The lid of a servo motor's terminal box also lets in the customer's two cables. Zero is the middle of its seat; the shaft end is forward.

- Seat: flat, 80 × 52 mm, with an opening up to 72 mm long and 45 mm wide. M4 threads at ±36 along, ±21.5 across.
- Inside: a connector block 15.8 mm wide that reaches 18.4 mm up, from 8 behind to 16.6 mm ahead. The power plug enters it from the rear; its leads bend down in front, up to 29.3 mm ahead of zero. On its right the feedback plug goes down into a socket of 19.2 × 7.4 mm, centred 10 behind and 14 across, which stands 2.5 mm up.
- Cables come from the rear with plugs up to 20 × 16 mm already fitted. The power cable is 12.2 mm thick and its plug 15.8 mm square; the feedback cable is 8.8 mm thick.
- A rubber wedge seals them: 34.5 × 21.5 mm, 6 mm deep, sides at 8°. A plate of 51 × 27 mm presses it in, with M4 screws at ±21.5 across. Both centre 17 mm up, and the plate's face is 50.5 mm behind zero.
- At most 45 mm high; IP65; −20 to 100 °C.
- Fitters must not lose the lid's screws.
- 5,000 a year.

Thin walls, a hood and a mouth in one piece call for pressure die casting, in A380, with a slide for the mouth. The wall on top is 2.6 mm, and at 31.3 mm high the lid leaves about 10 mm above the connector block.

The mouth overhangs the seat by 10.5 mm. Its tapered recess, 34 × 21 mm, is slightly smaller than the wedge, so the plate's screws squeeze the rubber tight. Behind it a window of 30 × 18 mm, narrowing slightly with its draft, passes one plug at a time, the second up to 19 mm wide beside the feedback cable. The mouth's wall gives those screws about 5 mm of thread.

Underneath, a recess 1.2 mm deep takes a 1.5 mm gasket and squeezes it by a fifth. A 1 mm rim and a land round each screw rest metal on metal, so hard tightening cannot crush it further.

The hood narrows at the corners to let a screwdriver reach the screws. The top 3 mm of each hole is threaded, which keeps a thin-necked screw in the lid.

CAD program (CadQuery, mm):

```python
"""Box lid."""

from math import radians, tan
import cadquery as cq

STOCK = 0.6
CORE_DRAFT = 2
RIB_DRAFT = 3
CLEAR_D = {3: 3.4, 4: 4.5, 6: 6.6}
FLAT_W = 52
LONG_TAP = 11
BOX_L = 80
BOX_W = FLAT_W
LID_BASE_H, LID_H, LID_WALL, LID_EDGE_R = 11.3, 31.3, 2.6, 3
GASKET_GAP = 1.2
LID_RIM, LID_LAND_R, RECESS_R = 1, 3, 2.5  # rim and screw lands seat on the pedestal
LID_SCREW_AT = (36, 21.5)
KEEPER_L = 3  # the thread at the top of each hole, which keeps its screw in the lid
LID_SCREWS = [(i * LID_SCREW_AT[0], j * LID_SCREW_AT[1]) for i in (1, -1) for j in (1, -1)]
HOOD_PLAN = [(36, 12.5, 4.5), (29, 24.6, 4.5), (-31.5, 24.6, 4.5), (-32, 17.6, 2), (-41.5, 17.6, 4), (-49, 28, 5), (-60, 28)]
ROOM_PLAN = [(33.4, 12.2, 3), (26.6, 22.4, 3), (-28, 22.4, 3), (-30, 15, 2), (-36, 15, 3)]
MOUTH_X, MOUTH_T, MOUTH_LOW, MOUTH_UP = -50.5, 5, 4, 17
MOUTH_W, MOUTH_H, MOUTH_R = 30, 18, 3
ENTRY_R = 4
ENTRY_SCREW_AT = 21.5
GLAND_W, GLAND_H, GLAND_R, GLAND_DEPTH, GLAND_TAPER = 34, 21, 5, 6, 8  # the lid's seat, into which the entry screws wedge the grommet


def lean(depth, angle):
    """How far a drafted wall moves over that depth."""
    return depth * tan(radians(angle))


def outline(corners):
    """A sketch through corners (x, y) or (x, y, radius)."""
    sketch = cq.Sketch().polygon([c[:2] for c in corners + corners[:1]])
    for c in corners:
        if len(c) > 2:
            sketch = sketch.reset().vertices(cq.NearestToPointSelector((c[0], c[1], 0))).fillet(c[2])
    return sketch.reset()


def rounded_rect(width, height, radius):
    return cq.Sketch().rect(width, height).vertices().fillet(radius).reset()


def both_sides(half):
    """Corners above the X axis, and their mirror images below it."""
    return half + [(c[0], -c[1], *c[2:]) for c in reversed(half)]


def gland_size(grow):
    """Width, height and corner radius of the grommet's seat, that much larger all round."""
    return GLAND_W + 2 * grow, GLAND_H + 2 * grow, GLAND_R + grow


def lid_mouth():
    """The grommet's tapered seat, and behind it the window for the cables."""
    seat = (
        cq.Workplane("YZ", origin=(MOUTH_X - STOCK, 0, MOUTH_UP))
        .placeSketch(rounded_rect(*gland_size(lean(STOCK, GLAND_TAPER))))
        .extrude(GLAND_DEPTH + STOCK, taper=GLAND_TAPER)
    )
    window = (
        cq.Workplane("YZ", origin=(MOUTH_X + GLAND_DEPTH, 0, MOUTH_UP))
        .placeSketch(rounded_rect(MOUTH_W, MOUTH_H, MOUTH_R))
        .extrude(-MOUTH_X - GLAND_DEPTH - LID_SCREW_AT[0] + 4, taper=RIB_DRAFT)
    )
    return seat.union(window)


def lid_room():
    return (
        cq.Workplane("XY", origin=(0, 0, -STOCK))
        .placeSketch(outline(both_sides(ROOM_PLAN)))
        .extrude(LID_H + STOCK - LID_WALL, taper=CORE_DRAFT)
        .faces(">Z").edges().fillet(1)
    )


def box_lid_casting():
    def side(z):
        return BOX_W / 2 - lean(z + STOCK, 1)

    face, front = MOUTH_X - STOCK, MOUTH_X + MOUTH_T
    # Hood, narrowed at the four screws
    hood = (
        cq.Workplane("XY")
        .placeSketch(outline(both_sides(HOOD_PLAN)))
        .extrude(LID_H, taper=CORE_DRAFT)
        .faces(">Z").edges("not <X").fillet(LID_EDGE_R)
        .intersect(cq.Workplane("YZ", origin=(front - 1.2, 0, 0)).rect(200, 200).extrude(200))
        .cut(
            cq.Workplane("YZ", origin=(-BOX_L / 2 + 1, 0, 0))
            .rect(2 * BOX_W, 2 * LID_BASE_H - 2)
            .extrude(-BOX_L)
        )
    )
    base = (
        cq.Workplane("XY", origin=(0, 0, -STOCK))
        .placeSketch(rounded_rect(BOX_L, BOX_W, 1.5))
        .extrude(LID_BASE_H + STOCK, taper=1)
    )
    # The mouth's flange on its overhanging chin
    flange = (
        cq.Workplane("YZ", origin=(face, 0, 0))
        .placeSketch(outline([(side(MOUTH_LOW), MOUTH_LOW, 2), (side(LID_H), LID_H, ENTRY_R),
                              (-side(LID_H), LID_H, ENTRY_R), (-side(MOUTH_LOW), MOUTH_LOW, 2)]))
        .extrude(-face - BOX_L / 2 + 2)
        .cut(
            cq.Workplane("XZ")
            .placeSketch(outline([(front + 0.5, LID_BASE_H, 0.8), (front - 0.2, LID_H + 1), (0, LID_H + 1), (0, LID_BASE_H)]))
            .extrude(BOX_W, both=True)
        )
    )
    return hood.union(base).union(flange).cut(lid_room()).cut(lid_mouth())


def recess_plan():
    """The gasket's room in the lid's underside: inside the rim, and inside the land round each screw."""
    x, y = LID_SCREW_AT[0] - LID_LAND_R, LID_SCREW_AT[1] - LID_LAND_R
    end = [(BOX_L / 2 - LID_RIM, y, RECESS_R), (x, y, LID_LAND_R), (x, BOX_W / 2 - LID_RIM, RECESS_R)]
    return both_sides(end + [(-x, y, r) for x, y, r in reversed(end)])


lid = box_lid_casting().intersect(
    cq.Workplane("XY", origin=(MOUTH_X, 0, 0)).box(200, 200, 100, centered=(False, True, False))
)
# The gasket's recess
lid = lid.cut(cq.Workplane("XY").placeSketch(outline(recess_plan())).extrude(GASKET_GAP))
lid = (
    lid.copyWorkplane(cq.Workplane(cq.Plane((0, 0, 0), (1, 0, 0), (0, 0, -1))))
    .pushPoints(LID_SCREWS)
    .cboreHole(4, CLEAR_D[4], LID_BASE_H - KEEPER_L, LID_BASE_H + 1)
)
lid = lid.cut(
    cq.Workplane("YZ", origin=(MOUTH_X, 0, MOUTH_UP))
    .pushPoints([(ENTRY_SCREW_AT, 0), (-ENTRY_SCREW_AT, 0)])
    .circle(4 / 2)
    .extrude(LONG_TAP)
)

result = lid
```
